- Holds a clear camera dome down on its bowl, on top of a police robot.
- Heights are from the bowl's rim.
- Bowl: outside thread M106 x 1 from the rim down to −7; below it, at −9, a shoulder 110 across.
- Dome: 100 across, with a flange 104 across and 2 thick that lies on the rim. An O-ring under the flange must stay squeezed all round.
- The camera inside looks out level at +16 and must see over the ring.
- Scratched domes are replaced, so it comes off now and then.
- Rain, dust and knocks.
- Needed: 40 a year.

The dome's flange stands out only 2 mm, which leaves no room for screws through it. A threaded ring presses on it evenly instead, and squeezes the O-ring alike all round.

The ring is turned from 6061 tube, the threaded end first, which wastes far less than solid bar. The M106 x 1 thread runs from −8 to −0.5, and a relief of 106.4 above it gives the tool room to run out. A lip 3 thick, with a bore of 100.6, passes over the dome and bears on the flange at +2.

The lower edge stops at −8, 1 mm above the bowl's shoulder, so the ring always tightens on the dome and never on the bowl. The top is at +5, 11 below the camera's line of sight, and a 2.5 chamfer trims its outer edge. The outside is 112, which leaves 3 mm of wall round the thread.

A smooth band 10 high would be hard to tighten on the O-ring, and harder to undo once dirt is in the thread. So the outside has two holes for a pin spanner, opposite each other at −3, 4 across and milled 2 deep. Their flat bottoms leave 1 mm of wall outside the thread; a drill's point, 1.2 long, would break through it.

The model, in build123d:

```python
"""Dome ring."""

import math
from functools import cache
from build123d import *

BOWL_THREAD = 106
DOME_D = 100


def outline(corners):
    """A face from corners (x, y) or (x, y, radius)."""
    if sum(a[0] * b[1] - b[0] * a[1] for a, b in zip(corners, corners[1:] + corners[:1])) < 0:
        corners = corners[::-1]
    points, turns = [Vector(*c[:2]) for c in corners], []
    for k, (p, c) in enumerate(zip(points, corners)):
        if len(c) < 3 or not c[2]:
            turns.append([p])
            continue
        u, v = (points[k - 1] - p).normalized(), (points[(k + 1) % len(points)] - p).normalized()
        half = math.acos(u.dot(v)) / 2
        turns.append([p + u * (c[2] / math.tan(half)), p + (u + v).normalized() * (c[2] / math.sin(half) - c[2]), p + v * (c[2] / math.tan(half))])
    edges = []
    for turn, after in zip(turns, turns[1:] + turns[:1]):
        edges += [Edge.make_three_point_arc(*turn)] if len(turn) == 3 else []
        edges += [Edge.make_line(turn[-1], after[0])] if (turn[-1] - after[0]).length > 1e-6 else []
    return Face(Wire(edges))


def chamfered(profile):
    """The corners (radius, z) of a turned profile given as (diameter, z) or (diameter, z, chamfer)."""
    points, corners = [Vector(c[0] / 2, c[1]) for c in profile], []
    for k, (p, c) in enumerate(zip(points, profile)):
        beside = (points[k - 1], points[(k + 1) % len(points)])
        corners += [p + (q - p).normalized() * c[2] for q in beside] if len(c) == 3 else [p]
    return [(p.X, p.Y) for p in corners]


def section(profile):
    return Plane.XZ * outline(chamfered(profile))


def tube(bore, d, z0, z1, edge=0):
    """The profile of a plain ring."""
    tail = (edge,) if edge else ()
    return [(bore, z0, *(tail if bore else ())), (d, z0, *tail), (d, z1, *tail), (bore, z1, *(tail if bore else ()))]


RING_RELIEF = (BOWL_THREAD + 0.4, -0.5, 2)
DOME_RING = [(BOWL_THREAD, -8), (112, -8, 0.5), (112, 5, 2.5), (DOME_D + 0.6, 5, 0.5), (DOME_D + 0.6, 2), (BOWL_THREAD, 2)]
SPANNER_HOLE, SPANNER_Z = (4, 2), -3  # diameter and depth, for a pin spanner; milled flat, since a drill's point would break into the thread


@cache
def make_dome_ring():
    with BuildPart() as ring:
        revolve(section(DOME_RING), Axis.Z)
        revolve(section(tube(BOWL_THREAD - 1, *RING_RELIEF)), Axis.Z, mode=Mode.SUBTRACT)
        with Locations(*[(0, k * DOME_RING[1][0] / 2, SPANNER_Z) for k in (-1, 1)]):
            Cylinder(SPANNER_HOLE[0] / 2, 2 * SPANNER_HOLE[1], rotation=(90, 0, 0), mode=Mode.SUBTRACT)  # half of its length lies outside the ring
    return ring.part


result = make_dome_ring()
```
